In a swivelling twin-wheel caster, this plate joins the slewing ring above to a single upright leg below, which is welded on. From the swivel axis, the leg's top reaches 120 mm back and 80 forward and is 25.4 mm thick. The ring's turning half has a face of 172 mm diameter, a centring spigot of 110 mm, 3 deep, and eight M10 screws on a 140 mm circle that reach 14 mm below the face. The wheels' tops come to 28 mm below that same face. A load of 40 kN acts upward on the axle, 95 mm behind the swivel. At two casters per cart, 200 are needed a year.

Between ring and wheels there are 28 mm. A plate of 18 mm leaves 10 over the treads and holds all 14 mm of screw within its thickness. The load's moment is 40 kN x 95 mm = 3.8 kNm. On the screws it makes at most 12.5 kN of pull, from which the upward load takes 5. The leg runs under the ring's front and rear, so the load passes almost straight through the plate.

The outline is 220 x 180 mm: wide enough for the ring's 172 mm face, and 10 mm longer than the leg at each end for the weld. Corners are rounded to 40 mm. It is laser cut from 19.05 mm S355, which welds well to the leg.

Welding pulls the plate out of flat. So the ring's face, the 110.1 mm recess, 4 deep to clear the spigot, and the eight threads are machined afterwards. Facing takes off the 1.05 mm that the plate has over its finished 18.

The model, in OpenSCAD:

```openscad
/*
Fork top. Faced, recessed and tapped after its leg is welded on.

Its underside lies on z = 0 and the ring's face on z = 18; the swivel axis is the z axis, and x points forward.
*/

$fn = 96;

LEAD_IN = 1;
FORK_T = 18;
FORK_REAR = -130;
FORK_FRONT = 90;
FORK_W = 180;
FORK_R = 40;
FORK_RECESS = 4;
SLEW_IN_PCD = 140;
SLEW_SCREWS = 8;
SLEW_PILOT_D = 110;
SLEW_PLAY = 0.1;
eps = 0.01;

// Places on a pitch circle.
function pitch_circle(pcd, count, start = 0) =
    [for (k = [0 : count - 1]) let (a = start + 360 * k / count) pcd / 2 * [cos(a), sin(a)]];

SLEW_IN_HOLES = pitch_circle(SLEW_IN_PCD, SLEW_SCREWS, 180 / SLEW_SCREWS);

// Circles of one size, for holes and bosses.
module rounds(points, diameter) {
    for (p = points)
        translate(p)
            circle(d = diameter);
}

// Drills through the piece.
module through(points, diameter, reach = 60) {
    linear_extrude(2 * reach, center = true)
        rounds(points, diameter);
}

module fork_outline() {
    translate([(FORK_REAR + FORK_FRONT) / 2, 0])
        offset(r = FORK_R)
            square([FORK_FRONT - FORK_REAR - 2 * FORK_R, FORK_W - 2 * FORK_R], center = true);
}

// Recess for the slewing ring's pilot, with a chamfered mouth.
module recess() {
    r = (SLEW_PILOT_D + SLEW_PLAY) / 2;
    c = LEAD_IN / 2;
    rotate_extrude($fn = 192)
        polygon([
            [0, FORK_T - FORK_RECESS],
            [r, FORK_T - FORK_RECESS],
            [r, FORK_T - c],
            [r + c + eps, FORK_T + eps],
            [0, FORK_T + eps]
        ]);
}

difference() {
    linear_extrude(FORK_T)
        fork_outline();
    recess();
    through(SLEW_IN_HOLES, 10);
}
```
